Under the run of a busbar tee, steel M5 clamp bolts cross just below the lower edges of four live, film-wrapped copper bars, and this part must keep the earthed bolts off the film. Measured from the tee's centre, the wrapped edges lie 40.5 mm down and the bolts' axes 45.5 mm down, at 0, 72 and 170 mm each way along the run. The insulating liners on either side leave 24.5 mm between them and end 196 mm each way. From 176 mm outward, shrink sleeves make the bars' edges stand 0.25 mm lower. The insulation has to pass an 8 kV impulse, the bars may reach 105 °C, and the part must stay put while the stack is laid up and the bolts are pushed through. One goes in each tee, 500 a year.

A bolt's upper side lies 45.5 - 2.5 = 43 mm from the centre and the film's edge 40.5 mm, so there is 2.5 mm to fill. A strip of exactly that thickness keeps each bolt from resting on the film or chafing it, and adds solid insulation to the film's own.

I use one continuous strip rather than a tube on each bolt. It covers all four bars at all five bolts and is a single piece to place. At 24 mm wide it drops between the liners with 0.25 mm a side. It is 380 mm long, so it runs 20 mm past the axis of each end bolt.

EPDM rubber stands the bars' heat and gives way over the sleeves' 0.25 mm step, where a hard strip would be pushed down toward the end bolts. The plain rectangle is extruded, coiled with an adhesive back and cut to length. The adhesive holds it until the bolts are in.

The part in CadQuery (millimetres):

```python
"""Bottom edge strip, x along the run, drawn about its own middle, which lies 41.75 below the tee's centre."""

import cadquery as cq

MAIN_ARM = 400  # centre to the bars' tips
STRIP_WIDTH = 24
STRIP_THICK = 2.5  # between the bars' edges and the draw bolts
WALL_BACK = 210  # from the bars' tips to the end of the walls that clamp the stack; the strip ends there too
MAIN_WALL_END = MAIN_ARM - WALL_BACK

result = cq.Workplane("XY").box(2 * MAIN_WALL_END, STRIP_WIDTH, STRIP_THICK)
```
